The electrical box on an air conditioner's end panel is open at its front end, and this part closes it and receives the installer's cable. Measure out from the end panel and up from the box's underside. The box is 178 mm high, and its lid's inner face is 74.2 mm out. Two ears of the box lie over this part's front, with screws 9 mm out, 12.5 and 165.5 mm up; an ear of the lid has one 66 mm out and 12.5 mm up. All are 4 mm tapping screws.

It carries a terminal block, 48 mm wide and 30 mm high with one central 4 mm screw; an M4 earth screw; and a cable clamp with two 4 mm screws 28 mm apart, which takes any pull. The cable comes from below, and its cores go on into the box through a grommet for a 14 mm hole in 1 mm sheet. 20,000 a year.

Mains parts belong on earthed metal, and the grommet asks for 1 mm sheet, so the plate is 1 mm galvanised steel from a progressive die. It covers the full 178 mm of the box's end.

I stack the fittings in the order in which the cable meets them. The clamp is 52 mm up, so any pull stops there. The earth screw is at 80 mm, the terminal block at 113 mm and the grommet's hole at 153 mm. All are centred 37.5 mm out, with about 14 mm free below the block and 15 mm above it for fingers and wires.

The outer edge turns back 12 mm into the box. This flange stiffens the plate against the screwdriver and backs the lid, whose inner face lies on it.

Tapping screws get 3 mm pilot holes. The earth has a 5.4 mm hole for a clinched M4 nut, because an earth must bear being undone and tightened again, and a thread cut in 1 mm sheet would soon strip.

The model, in FreeCAD:

```python
"""Terminal plate. The box's front end; carries terminal block, earth screw and cord clamp.

The origin is the middle of the casing's lower front edge, with y to the rear and z up: the end panel's
outer face is at x = 375, the box's underside at z = 32 and the plate's front at y = 186."""

import FreeCAD as App
import Part
from FreeCAD import Vector

WIDTH = 750
T, T1 = 0.8, 1  # sheet: lid; box and this plate
BEND = 1.25  # inside radius, in thicknesses
SET1 = (1 + BEND) * T1  # from an outer face to where its bend ends
END = WIDTH / 2
CORNER = 3
PILOT = 3
CLINCH = {3: 4.2, 4: 5.4, 5: 6.4}  # holes for self-clinching standoffs and nuts
BOX_Y, BOX_Z, BOX_OUT = (186, 344), (32, 210), 75
BOX_X = END + BOX_OUT
BOX_MID = END + BOX_OUT / 2
BOX_EARS = (44.5, 197.5)
BLOCK_Z, EARTH_Z, CLAMP_Z, CLAMP_SPAN = 145, 112, 84, 28  # on the terminal plate
BUSH_HOLE, BUSH_Z = 14, 185
SCREWS = {
    "plate": [(END + 9, z) for z in BOX_EARS],
    "lid ear": [(BOX_X - 9, BOX_EARS[0])],
}
CLAMP_SCREWS = [(BOX_MID + s * CLAMP_SPAN / 2, CLAMP_Z) for s in (-1, 1)]

front, (low, high) = BOX_Y[0], BOX_Z
side = BOX_X - T  # outer face of the flange
middle = (low + high) / 2


def fillet_at(shape, radius, point):
    """Fillet the edge whose middle is nearest to the point."""
    edge = min(shape.Edges, key=lambda e: e.CenterOfMass.distanceToPoint(point))
    return shape.makeFillet(radius, [edge])


def holes(diameter, points):
    """Cylinders through the plate at the given (x, z) points."""
    return [
        Part.makeCylinder(diameter / 2, T1 + 2, Vector(x, front - 1, z), Vector(0, 1, 0))
        for x, z in points
    ]


outline = [
    (BOX_MID, front),
    (side, front),
    (side, front + 12),
    (side - T1, front + 12),
    (side - T1, front + T1),
    (BOX_MID, front + T1),
]
profile = Part.makePolygon([Vector(x, y, low + CORNER) for x, y in outline + outline[:1]])
flange = Part.Face(profile).extrude(Vector(0, 0, high - low - 2 * CORNER))
flange = fillet_at(flange, SET1, Vector(side, front, middle))
flange = fillet_at(flange, BEND * T1, Vector(side - T1, front + T1, middle))

plate = Part.makeBox(
    side - SET1 - (END + SET1), T1, high - low, Vector(END + SET1, front, low)
)
part = plate.fuse(flange).removeSplitter()
part = part.cut(
    holes(PILOT, SCREWS["plate"] + SCREWS["lid ear"] + CLAMP_SCREWS + [(BOX_MID, BLOCK_Z)])
    + holes(CLINCH[4], [(BOX_MID, EARTH_Z)])
    + holes(BUSH_HOLE, [(BOX_MID, BUSH_Z)])
)

result = part
Part.show(result)
```
